- Visible side wall of a round countertop appliance, one left and one right: 60,000 a year.
- Datum: cabinet axis; angles from the middle of this wall; z from the worktop.
- Outer radius 136, flush with the plastic front and rear walls, whose edges stand at ±60.1°.
- Base shoulder at z 31, top ring at z 309.5.
- Both carry a curved rib to hold this part: outer face at radius 135.35 or a little less, inner face about 133.4, ends at ±59.6°. The ribs stand 6 mm up from the base and 10 mm down from the ring.
- Assembly: slides up from below, before the base goes on. No screws may show.
- Loads: hands that lift or lean on the cabinet. Kitchen splashes; must look like metal and wipe clean.

Brushed 430 stainless gives the metal face without paint, and 0.5 mm is enough because the ribs back it at top and bottom. Slit coil is blanked, folded and rolled; the flat strip is about 291 mm long.

Nothing may show outside, so the sheet holds itself. Both ends turn inward at a right angle with a 3.5 mm leg, and these legs hook round the ends of the ribs with about 0.25 mm of play. The inside bend radius is 0.5 mm, one sheet thickness, which this steel folds without cracking. A straight land of 1 mm before each fold gives the tool something flat to grip.

The outer corners stop about 0.4 mm short of the plastic walls. The height is 278.3 mm, 0.2 mm less than the space between base and ring, so the skin is never squeezed into a bulge. One shape serves both sides.

The model, in CadQuery:

```python
"""Skin, upright about the cabinet's axis, its middle toward +x; z = 0 is its lower edge, 31.1 above the worktop."""

import math

import cadquery as cq

R = 136
SKIN_Z = 31
RIM_Z = 309.5
SKIN_T = 0.5
SKIN_HALF = 59.1
SKIN_LAND, SKIN_BEND, SKIN_LEG = 1, 0.5, 3.5
SKIN_H = RIM_Z - SKIN_Z - 0.2
radius = R - SKIN_T
height = SKIN_H

bend_out = SKIN_BEND + SKIN_T
root = radius - SKIN_BEND  # the fold's centre, where the leg starts
tip = root - SKIN_LEG
mid = math.sqrt(0.5)


def at(r, t, way):
    """Point r out along the radius at the arc's end and t beyond it; way is the end, 1 or -1."""
    a = math.radians(SKIN_HALF)
    return (
        r * math.cos(a) - t * math.sin(a),
        way * (r * math.sin(a) + t * math.cos(a)),
    )


def fold(r, way):
    """Middle of the fold's arc of radius r."""
    return at(root + r * mid, SKIN_LAND + r * mid, way)


result = (
    cq.Workplane("XY")
    .moveTo(*at(R, 0, -1))
    .threePointArc((R, 0), at(R, 0, 1))
    # land, fold and leg at the upright edge toward +y
    .lineTo(*at(R, SKIN_LAND, 1))
    .threePointArc(fold(bend_out, 1), at(root, SKIN_LAND + bend_out, 1))
    .lineTo(*at(tip, SKIN_LAND + bend_out, 1))
    .lineTo(*at(tip, SKIN_LAND + SKIN_BEND, 1))
    .lineTo(*at(root, SKIN_LAND + SKIN_BEND, 1))
    .threePointArc(fold(SKIN_BEND, 1), at(radius, SKIN_LAND, 1))
    .lineTo(*at(radius, 0, 1))
    .threePointArc((radius, 0), at(radius, 0, -1))
    # and at the one toward -y
    .lineTo(*at(radius, SKIN_LAND, -1))
    .threePointArc(fold(SKIN_BEND, -1), at(root, SKIN_LAND + SKIN_BEND, -1))
    .lineTo(*at(tip, SKIN_LAND + SKIN_BEND, -1))
    .lineTo(*at(tip, SKIN_LAND + bend_out, -1))
    .lineTo(*at(root, SKIN_LAND + bend_out, -1))
    .threePointArc(fold(bend_out, -1), at(R, SKIN_LAND, -1))
    .close()
    .extrude(height)
)
```
